Two of these hang under a vehicle's deck and carry a tilting camera between them. The datum is the tilt axis. The deck's underside is 95 mm above it, and M8 screws come down through the deck 8 and 48 mm forward of the axis. On one side a tilt actuator of 1.8 kg bolts to the outer face with three M5 screws on a 48 mm circle, and its 12 mm shaft passes through. On the other, a flanged bush of 14 mm outside diameter carries the cradle's pin. The cradle turns 2 mm from the inner faces, so nothing but the bush's 1 mm flange may stand proud there. Tilting gives up to 14 N m about the axis. The parts live in sea water; twelve are needed a year, and one design should serve both sides.

The load is light: 14 N m over screws 40 mm apart is 350 N on each. A 20 mm polypropylene plate carries that, doesn't corrode and floats, and it is routed from sheet without tooling.

The plate is 76 mm wide at the deck and leans aft on its way down to the axis. Two M8 threads, 22 mm deep, go into its upper edge, so the deck's screws hold it directly with no angle bracket.

A single 14 mm hole serves both sides: the bush presses into it on one, and the 12 mm shaft clears it on the other. The three actuator screws have seats 10.5 mm wide and 6 mm deep, which sink the heads flush with the inner face where the cradle turns. On the bush side those holes stay empty, the price of one common part. A small slanted window is cut below the deck.

The part in build123d (millimetres):

```python
"""Camera hanger. x is forward and y up, from the vehicle's origin: the tilt axis is at (440, 545), and the screw seats open at z = 0."""

import math
from build123d import *

Y = Vector(0, 1, 0)
Z = Vector(0, 0, 1)
PITCH = {3: 0.5, 4: 0.7, 5: 0.8, 6: 1, 8: 1.25, 10: 1.5, 12: 1.5, 16: 1.5, 20: 1.5, 28: 1.5}
CLEARANCE = {3: 3.4, 4: 4.5, 5: 5.5, 6: 6.6, 8: 9, 10: 11}
PLATE = 20
UPPER_DECK = 640
TILT_AT = (440, 545)
HANGER_SCREWS = (448, 488)
TILT_SCREW_R = 24
BUSH_D = 14


def polar(r, angle):
    return r * math.cos(math.radians(angle)), r * math.sin(math.radians(angle))


def circle_of(r, count, start=0):
    return [polar(r, start + 360 * k / count) for k in range(count)]


def outline(corners):
    """A sketch face through corners (x, y, size); a positive size rounds the corner, a negative one chamfers it."""
    points, spans, edges = [Vector(c[0], c[1]) for c in corners], [], []
    for k, (corner, p) in enumerate(zip(corners, points)):
        size = corner[2] if len(corner) > 2 else 0
        back, on = (points[k - 1] - p).normalized(), (points[(k + 1) % len(points)] - p).normalized()
        half = math.acos(max(-1, min(1, back.dot(on)))) / 2
        leg = size / math.tan(half) if size > 0 else -size
        crown = p + (back + on).normalized() * (size / math.sin(half) - size) if size > 0 else None
        spans.append((p + back * leg, crown, p + on * leg))
    for k, (start, crown, end) in enumerate(spans):
        edges.append(Edge.make_line(spans[k - 1][2], start))
        if start != end:
            edges.append(Edge.make_line(start, end) if crown is None else Edge.make_three_point_arc(start, crown, end))
    return Face(Wire(edges))


def pad(corners, z0, z1, plane=Plane.XY, mode=Mode.ADD):
    """Extrudes an outline from z0 to z1 along the plane's normal."""
    extrude(plane.offset(z0) * outline(corners), z1 - z0, dir=plane.z_dir, mode=mode)


def pocket(corners, z0, z1, plane=Plane.XY):
    pad(corners, z0, z1, plane, Mode.SUBTRACT)


def boss(points, way, d, length, mode=Mode.ADD):
    with Locations(*[Plane(p, z_dir=way) for p in points]):
        Cylinder(d / 2, length, align=(Align.CENTER, Align.CENTER, Align.MIN), mode=mode)


def bore(points, way, d, depth):
    """Through holes, or blind ones with a flat floor."""
    boss(points, way, d, depth, Mode.SUBTRACT)


def drill(points, way, d, depth):
    """Blind holes that end in a drill's point."""
    bore(points, way, d, depth)
    with Locations(*[Plane(Vector(p) + way * depth, z_dir=way) for p in points]):
        Cone(d / 2, 0, 0.3 * d, align=(Align.CENTER, Align.CENTER, Align.MIN), mode=Mode.SUBTRACT)


def tap(points, way, m, depth):
    drill(points, way, round(m - PITCH[m] + 0.01, 1), depth + 2 * PITCH[m])
    bore(points, way, m, depth)


with BuildPart() as hanger:
    pad([(432, UPPER_DECK), (386, 512, 12), (452, 476, 12), (508, UPPER_DECK)], 0, PLATE)
    pocket([(440, 580, 6), (464, 580, 6), (474, 608, 6), (450, 608, 6)], 0, PLATE)
    bore([TILT_AT], Z, BUSH_D, PLATE)
    bore([Vector(TILT_AT) + Vector(p) for p in circle_of(TILT_SCREW_R, 3, 30)], Z, CLEARANCE[5], PLATE)
    bore([Vector(TILT_AT) + Vector(p) for p in circle_of(TILT_SCREW_R, 3, 30)], Z, 10.5, 6)
    tap([(x, UPPER_DECK, PLATE / 2) for x in HANGER_SCREWS], -Y, 8, 22)

result = hanger.part
```
